This is one of two bottom doors of a bait hopper, 300 a year. It swings down 90 degrees on a 3 mm rod that lies 3.2 mm under the tunnel roof and 50.8 mm above the ground, between lugs 102.6 mm apart.

Shut, it meets the other door 46 mm from the rod's axis. A latch holds its fore inner corner from below, 1.65 mm above the axis, and it carries half the bait, 7.5 N. The hopper's opening begins 6 mm from the axis and ends 44.5 mm aft of the door's middle. A fishing line must leave the shut hopper at the aft end, 15 mm from the axis, unpinched, and come free by itself when the door falls. The door works under water among grit and bait.

The space between latch level and roof is 3.2 - 1.65 = 1.55 mm, so the door has to be sheet. I use 1 mm 304, which leaves 0.55 mm under the roof, and laser-cut the blank.

The hinge is the sheet's own edge, curled through 280 degrees to a 1.65 mm inner radius. That gives a 3.3 mm eye, loose enough on the rod to live with grit, along the whole 102 mm. The free edge stops 45.6 mm from the axis, 0.4 mm short of the meeting line, and hangs clear of the ground when open.

For the line there is a notch in the aft edge, 10 mm deep, with a round root 5 mm wide. It ends 41 mm from the middle, so it opens 3.5 mm into the hopper. Its sides flare by 15 degrees and its mouth is rounded, so the falling door slides off the line. A hole would have kept hold of it.

The part in build123d (millimetres):

```python
"""Line flap. The starboard leaf; +x is aft. The line lies in the flared notch while the leaf is shut, and slips out of it when the leaf falls."""

from build123d import *

FLAP_L, FLAP_T, FLAP_GAP, FLAP_R, CURL_R, CURL_ANGLE = 102, 1, 0.8, 2, 1.65, 280  # two leaves, which hang clear of the ground when open
LINE_Y, LINE_NOTCH, LINE_NOTCH_R, LINE_FLARE = -31, 10, 2.5, 15  # the fishing line leaves the shut hopper here; LINE_Y counts from the line where the two leaves meet, negative to starboard
HINGE_Y = 46
UP = Vector(0, 0, 1)


def make_flap():
    """Its origin lies on the hinge axis."""
    reach, r = HINGE_Y - FLAP_GAP / 2, CURL_R + FLAP_T / 2
    with BuildPart() as flap:
        with BuildSketch(Plane.YZ):
            with BuildLine():
                Line((-reach, r), (0, r))
                CenterArc((0, 0), r, 90, -CURL_ANGLE)
            trace(line_width=FLAP_T)
        extrude(amount=FLAP_L / 2, both=True)
        fillet(flap.edges().filter_by(Axis.Z).group_by(Axis.Y)[0], FLAP_R)
    return flap.part


with BuildPart() as flap:
    add(make_flap())
    with BuildSketch(Plane.XY.offset(CURL_R)):
        with BuildLine():
            root = CenterArc((FLAP_L / 2 - LINE_NOTCH + LINE_NOTCH_R, -HINGE_Y - LINE_Y), LINE_NOTCH_R, 90 + LINE_FLARE, 180 - 2 * LINE_FLARE)
            Polyline(root @ 1, root @ 1 + (root % 1) * LINE_NOTCH, root @ 0 - (root % 0) * LINE_NOTCH, root @ 0)
        make_face()
    extrude(amount=FLAP_T, dir=UP, mode=Mode.SUBTRACT)
    fillet([e for e in flap.edges(Select.LAST).filter_by(Axis.Z) if e.center().X > FLAP_L / 2 - 0.1], FLAP_R)

result = flap.part
```
